- Fixed part of a small outrunner motor on a drone's arm: it carries stator and bearings. 8,000 a year.
- Datum: the arm's top face, z up the motor's axis, x outward along the arm.
- Four M3 screws come up through the arm and project 3 mm: two on a 16 mm circle and two on a 19 mm circle, one pair on each diagonal at 45°.
- Two 684 bearings (4 x 9 x 4 mm), at z 3 to 7 and 9.4 to 13.4.
- Stator: 11 mm bore with a flat 5.2 mm from the axis, z 6 to 11.95. Its coils hang down to z 4.5, out to radius 9.7.
- The rotor's steel ring, 25.4 to 27.6 mm in diameter, starts at z 5.
- Load: 11 N up, 0.125 N m, 26,000 rpm, crashes.
- Three 1.8 mm leads leave at the bottom toward -x, the side of the stator's flat, and the coils need air.
- Grass and grit get everywhere.

Both bearing seats must share one axis and hold a fine fit, so the base is turned, and the openings are milled afterwards. The wall round the upper bearing is 1 mm, and 0.7 at the flat, which calls for strong aluminium: 7075-T6.

The seats are bored to 8.986 mm, up to 0.014 tight on the bearings, so that the outer rings don't creep. A step bored 7.8 between them sets their distance. The tube is 10.96 mm outside, with 0.04 mm for glue in the stator's bore. Its flat lines up the stator and carries the torque, and a 12 mm shoulder sets the stator's height at z 6.

The floor is 3.4 mm thick, so the 3 mm of screw finds thread all the way. Four notches, 8.5 mm wide, leave four feet and let in air and the leads. A 1 mm guard ring bridges them and ends 0.4 mm under the rotor, to keep grass from winding in under its edge. The notches stay open below it, 3.6 mm high, so short grass and grit can still reach the coils and magnets: after a landing in grass, unplug the battery, then look in and clean the motor before the next flight.

The model, in build123d:

```python
"""Motor base."""

import math
from build123d import *

UP = (Align.CENTER, Align.CENTER, Align.MIN)
CORNER_R = 1.1  # unless told otherwise; this part's profile is drawn with sharp corners
FOOT_HOLES = (16, 19)  # standard M3 motor cross
EDGE = 0.3
FOOT_D, FOOT_H, FLOOR_H, GUARD_D, GUARD_BORE, GUARD_LOW, GUARD_TOP = 25, 2.4, 3.4, 27.4, 23.6, 3.6, 4.6
NOTCH_W, NOTCH_R = 8.5, 5.7
BEARING_D = 9
BEARING_W = 4
LOW_BEARING, TUBE_TOP, STEP_D, SHOULDER_D = 3, 13.4, 7.8, 12
STATOR_BORE = 11
STATOR_Z = 6
KEY_FLAT = 5.2  # from the axis: a flat in the bore lines up the sheets' teeth, and turns the leads to the base's notch
GLUE_PLAY = 0.04
BEARING_PRESS = 0.014  # standard N5 bearing seat, so that the outer rings don't creep under the rotor's unbalance


def turned(x, y, degrees):
    a = math.radians(degrees)
    return x * math.cos(a) - y * math.sin(a), x * math.sin(a) + y * math.cos(a)


def outline(points, radius=CORNER_R):
    """A polygon with rounded corners."""
    if sum(a[0] * b[1] - a[1] * b[0] for a, b in zip(points, points[1:] + points[:1])) < 0:
        points = points[::-1]
    with BuildSketch() as s:
        Polygon(*points, align=None)
        if radius:
            fillet(s.vertices(), radius)
    return s.sketch


def half_section(points):
    """Radius and height of a turned piece, ready to revolve about z."""
    return Plane.XZ * outline(points, 0)


MOTOR_SCREWS = [turned(FOOT_HOLES[k % 2] / 2, 0, 45 + 90 * k) for k in range(4)]


def base_profiles():
    """Radius and height of the motor base as turned: underside and rim, upper side, bore."""
    seat, tube, top_seat = (BEARING_D - BEARING_PRESS) / 2, (STATOR_BORE - GLUE_PLAY) / 2, TUBE_TOP - BEARING_W
    rim = [(FOOT_D / 2 - EDGE, 0), (FOOT_D / 2, EDGE), (FOOT_D / 2, FOOT_H), (GUARD_D / 2, GUARD_LOW), (GUARD_D / 2, GUARD_TOP)]
    upper = [(GUARD_BORE / 2, GUARD_TOP), (GUARD_BORE / 2, FLOOR_H), (SHOULDER_D / 2, FLOOR_H), (SHOULDER_D / 2, STATOR_Z), (tube, STATOR_Z),
             (tube, TUBE_TOP - EDGE), (tube - EDGE, TUBE_TOP)]
    bore = [(seat + EDGE, TUBE_TOP), (seat, TUBE_TOP - EDGE), (seat, top_seat), (STEP_D / 2, top_seat), (STEP_D / 2, LOW_BEARING + BEARING_W),
            (seat, LOW_BEARING + BEARING_W), (seat, EDGE), (seat + EDGE, 0)]
    return rim, upper, bore


def base_notches():
    """Four notches between the feet let air and the three leads in."""
    with BuildSketch() as s:
        with PolarLocations(NOTCH_R + GUARD_D / 4, 4):
            SlotOverall(GUARD_D / 2, NOTCH_W)
    return s.sketch


with BuildPart() as p:
    revolve(half_section(sum(base_profiles(), [])), Axis.Z)
    extrude(base_notches(), GUARD_LOW, mode=Mode.SUBTRACT)
    with Locations((GLUE_PLAY / 2 - KEY_FLAT, 0, STATOR_Z)):
        Box(1, STATOR_BORE, TUBE_TOP, align=(Align.MAX, Align.CENTER, Align.MIN), mode=Mode.SUBTRACT)
    with Locations(*MOTOR_SCREWS):
        Cylinder(3 / 2, FLOOR_H, align=UP, mode=Mode.SUBTRACT)  # M3

result = p.part
```
